- Closes the left end of a sealed gas tank and hangs it in the cabinet's side panel.
- Places are (back, up) in mm from the cabinet's front posts and the floor.
- Tank section: 346 to 610 back, 280 to 1,008 up. Ribs cross the inside at heights 630 and 850.
- Side panel: M10 bolts at (287, 575), (365, 262), (573, 262); M6 at (616.5, 559); 6 mm rivets at (394, 1056), (397, 1022), (562, 1021); 10 mm sling holes at (461, 1022), (595, 1020), (613, 1024).
- Three bushings, bodies 60 round, pass at (430, 370), (488, 452), (526, 370). Each carries one phase at 630 A. Their seal rings press on the outer face between diameters 68.6 and 79.2.
- Gas at up to 0.38 bar; at most 1.4 kN of weight; gas-tight for life; -25 to 40 °C.
- 1,000 a year.

The wall must be weldable, gas-tight and non-magnetic, because each bushing hole surrounds a single phase and magnetic steel would heat there. That gives 304 stainless, laser cut and left flat, passivated after welding.

The largest free field is 259 mm wide and about 345 mm high, below the lower rib. At 2.5 mm it sees 0.42 × 0.038 × (259/2.5)² = 170 MPa before the bushing holes are counted, against a yield of about 210.

The outline stands past the tank section on every side, by 6 mm or more, so the weld to the shell lies in an open corner. Two ears reach further: one forward to the M10 bolt at height 575, one up to the rivet at 1,056.

The bushing holes are 62 mm. They clear the bodies by 1 mm all round and leave 3.3 mm of flat metal inside the seal ring. There are also three plain 10 mm holes near the top.

The model, in CadQuery:

```python
"""Left tank end. End wall; its ears take the side panel."""

import math
import cadquery as cq


def polar(radius, angle, about=(0, 0)):
    return (about[0] + radius * math.cos(math.radians(angle)), about[1] + radius * math.sin(math.radians(angle)))


CLEAR = {3: 3.4, 4: 4.5, 6: 6.6, 8: 9, 10: 11, 12: 13.5}
TANK_T = 2.5
TANK_FRONT = 346
TANK_BACK = 610
POLE_Y = (TANK_FRONT + TANK_BACK) / 2
BUSHING_HOLE = 62
BAR_T = 10
BUSBARS = [(POLE_Y - 58, 370), (POLE_Y, 452), (POLE_Y + 58, 370)]
EXTENSIONS = [(y + side * BAR_T, z) for (y, z), side in zip(BUSBARS, (1, 1, -1))]
TANK_RIVETS = [(562, 1021), (397, 1022), (394, 1056)]
SLING_HOLES = [(613, 1024), (595, 1020), (461, 1022)]
BRACKETS = [((305, 575), 0), ((365, 280), 90), ((573, 280), 90)]  # brackets that the M10 bolts hold outside the side panel: middle, and the angle from bolt to middle
BRACKET_ROW = 18
TANK_BOLTS = [polar(-BRACKET_ROW, way, middle) for middle, way in BRACKETS]
REAR_TANK_BOLT = (616.5, 559)

extended = True

corners = cq.selectors.ParallelDirSelector(cq.Vector(1, 0, 0))
ear_tip = cq.selectors.NearestToPointSelector((TANK_T / 2, 387, 1066))

part = (
    cq.Workplane("YZ")
    .polyline([(340, 244), (625.5, 244), (625.5, 1035), (412, 1035), (396, 1066), (387, 1066), (387, 1014),
               (340, 1014), (340, 595), (270, 595), (270, 555), (340, 555)])
    .close()
    .extrude(TANK_T)
    .edges(corners - ear_tip).fillet(4)
    .edges(ear_tip).fillet(3)
)

part = (
    part
    .pushPoints(TANK_BOLTS).circle(CLEAR[10] / 2).cutBlind(TANK_T)
    .pushPoints([REAR_TANK_BOLT]).circle(CLEAR[6] / 2).cutBlind(TANK_T)
    .pushPoints(TANK_RIVETS).circle(6.2 / 2).cutBlind(TANK_T)
    .pushPoints(SLING_HOLES).circle(10 / 2).cutBlind(TANK_T)
)
if extended:
    part = part.pushPoints(EXTENSIONS).circle(BUSHING_HOLE / 2).cutBlind(TANK_T)

result = part
```
